Every wheel of a small four-wheel-drive car needs a short axle that takes its torque from a dogbone half-shaft. Sizes run outboard from the centre of the dogbone's ball.
- Dogbone: 4.6 mm ball, 2 mm cross pins 8.6 mm over their ends, 3.2 mm neck. It tilts up to 32 degrees as the wheel steers.
- Housing: a 9.5 mm bore up to 4.6, then two bronze bushes, 4.02 mm bore, at 4.4 to 7.4 and 9.4 to 12.4.
- A 1.5 x 8 mm cross pin at 13.5 drives the wheel's hexagon.
- The wheel is centred on the axle out to 22.5 and held by an M2.5 screw whose tip reaches in to 18.0.
- Torque 0.13 N m; a 50 N knock at the tyre's middle, at 18.
- Dust and grit. 800 a year.

The weakest place is the cross-pin hole, 4.5 mm inside the tyre's middle. A 50 N knock bends it with 225 N mm. With the 1.6 mm hole taken out of the shank, that is about 90 MPa, too close to the limit for a plastic axle but comfortable for steel. I choose 303 stainless: it resists rust, and it turns and drills easily.

The shank is 3.96 mm, a running fit in the bushes. Inboard it grows into a cup of 8.6 mm with a 4.7 mm socket for the ball and a 2.7 mm slot for the cross pins. The mouth is flared at 45 degrees, so the neck can tilt at full lock. The cup's back ends at 4.2, just short of the first bush.

The outer end is tapped M2.5 for 5.6 mm, which gives the screw 4.5 mm of thread. Shank and cup are turned from bar, one from each end, before slot and pin hole are cut.

The model, in CadQuery:

```python
"""Stub axle. ."""

import cadquery as cq

AXLE_JOURNAL = 3.96
AXLE_END = 22.5
AXLE_PIN_AT = 13.5
PIN_HOLE = 1.6
AXLE_CUP_D, AXLE_MOUTH, AXLE_SOCKET, AXLE_BACK = 8.6, -2.4, 3.1, 4.2
AXLE_TAP, AXLE_TAP_DEPTH, AXLE_DRILL_DEPTH, AXLE_FLARE = 2.5, 5.6, 6.6, 1.8
BONE_SLOT = 2.7
SOCKET_D = 4.7
CHAMFER = 0.3  # on the ends of turned pieces

cup, shank, socket = AXLE_CUP_D / 2, AXLE_JOURNAL / 2, SOCKET_D / 2

axle = (
    cq.Workplane("XZ")
    .polyline([(0, AXLE_SOCKET), (socket, AXLE_SOCKET), (socket, AXLE_MOUTH + AXLE_FLARE), (socket + AXLE_FLARE, AXLE_MOUTH),
               (cup, AXLE_MOUTH), (cup, AXLE_BACK), (shank, AXLE_BACK), (shank, AXLE_END - CHAMFER),
               (shank - CHAMFER, AXLE_END), (0, AXLE_END)])
    .close()
    .revolve(360, (0, 0), (0, 1))
)

slot = (
    cq.Workplane("XY", origin=(0, 0, AXLE_MOUTH))
    .rect(2 * AXLE_CUP_D, BONE_SLOT)
    .extrude(AXLE_SOCKET - AXLE_MOUTH)
)
pin = cq.Workplane("YZ", origin=(0, 0, AXLE_PIN_AT)).circle(PIN_HOLE / 2).extrude(cup, both=True)

result = (
    axle.cut(slot)
    .cut(pin)
    .faces(">Z")
    .workplane(origin=(0, 0, AXLE_END))
    .cboreHole(AXLE_TAP - 0.45, AXLE_TAP, AXLE_TAP_DEPTH, AXLE_DRILL_DEPTH)
)
```
